One sheet of the wound core in a fanless servo motor. The stack is 170 mm long and 680,000 sheets are needed a year.

Requirements, from the common axis:
- Sits in an aluminium housing bored 120 H6, held by its fit alone against 24 Nm until the housing reaches 137 °C
- Rotor Ø74.7 turns inside at up to 3000 rpm; running gap at least 0.6 mm
- Six poles at 60°, each giving 0.8 T in the gap over an arc of 50°
- Nine coils, each spanning 60°, one coil side to a slot; 56 wires of 1.0 mm a side, a 0.25 mm liner and a 1 mm wedge
- Sheets are joined along the stack by seams that mustn't touch the housing

Such numbers call for a progressive die, and at 150 Hz (three pole pairs at 3000 rpm) 0.5 mm M400-50A sheet is thin enough.

Outside diameter is 120.25 ±0.055. The loosest fit, 0.173 mm, is lost only after 0.173 / (120 x 11.4e-6) = 126 K, at 146 °C. The 76 mm bore leaves a gap of 0.65 mm.

Nine coils have 18 sides, so there are 18 slots. Teeth are parallel and 7 mm wide: a slot pitch of 13.3 mm at 0.8 T puts 1.5 T in them. The yoke behind the slots is 8.1 mm and carries half a pole, 0.8 x 33 / (2 x 8.1) = 1.6 T. Inside liner and wedge a slot has about 93 mm², of which 44 mm² is copper. Its mouth is 2.5 mm, so wires drop in one by one.

Six notches, 4 wide and about 1 deep, keep the weld seams below the rim. They lie behind teeth, not behind slots, where the yoke is thinnest.

The part in CadQuery (millimetres):

```python
"""Stator lamination."""

import math
import cadquery as cq

SHEET = 0.5
STATOR_D = 120
STATOR_BORE = 76
SHRINK_FIT = 0.25
SLOTS, TOOTH_W, SLOT_MOUTH, SLOT_NECK, SLOT_TOP, SLOT_BOTTOM, SLOT_R = 18, 7, 2.5, 39, 40, 52, 2
WELD_NOTCHES, NOTCH_W, NOTCH_DEPTH = 6, 4, 1


def lean(length, angle):
    return length * math.tan(math.radians(angle))


def slot_side(depth):
    """Half the slot's width at that distance from the axis; the teeth have parallel sides."""
    return lean(depth, 180 / SLOTS) - TOOTH_W / 2 / math.cos(math.pi / SLOTS)


SLOT = [
    (STATOR_BORE / 2 - 1, -SLOT_MOUTH / 2),
    (SLOT_NECK, -SLOT_MOUTH / 2),
    (SLOT_TOP, -slot_side(SLOT_TOP)),
    (SLOT_BOTTOM, -slot_side(SLOT_BOTTOM)),
    (SLOT_BOTTOM, slot_side(SLOT_BOTTOM)),
    (SLOT_TOP, slot_side(SLOT_TOP)),
    (SLOT_NECK, SLOT_MOUTH / 2),
    (STATOR_BORE / 2 - 1, SLOT_MOUTH / 2),
]
NOTCH = [
    (STATOR_D / 2 + 1, -NOTCH_W / 2),
    (STATOR_D / 2 - NOTCH_DEPTH, -NOTCH_W / 2),
    (STATOR_D / 2 - NOTCH_DEPTH, NOTCH_W / 2),
    (STATOR_D / 2 + 1, NOTCH_W / 2),
]

slot = cq.Workplane("XY").polyline(SLOT).close().extrude(SHEET).edges("|Z and >X").fillet(SLOT_R)
notch = cq.Workplane("XY").polyline(NOTCH).close().extrude(SHEET).edges("|Z and <X").fillet(0.5)

lamination = (
    cq.Workplane("XY")
    .circle((STATOR_D + SHRINK_FIT) / 2)
    .circle(STATOR_BORE / 2)
    .extrude(SHEET)
)
for i in range(SLOTS):
    lamination = lamination.cut(slot.rotate((0, 0, 0), (0, 0, 1), i * 360 / SLOTS))
for i in range(WELD_NOTCHES):
    lamination = lamination.cut(notch.rotate((0, 0, 0), (0, 0, 1), 180 / SLOTS + i * 360 / WELD_NOTCHES))

result = lamination
```
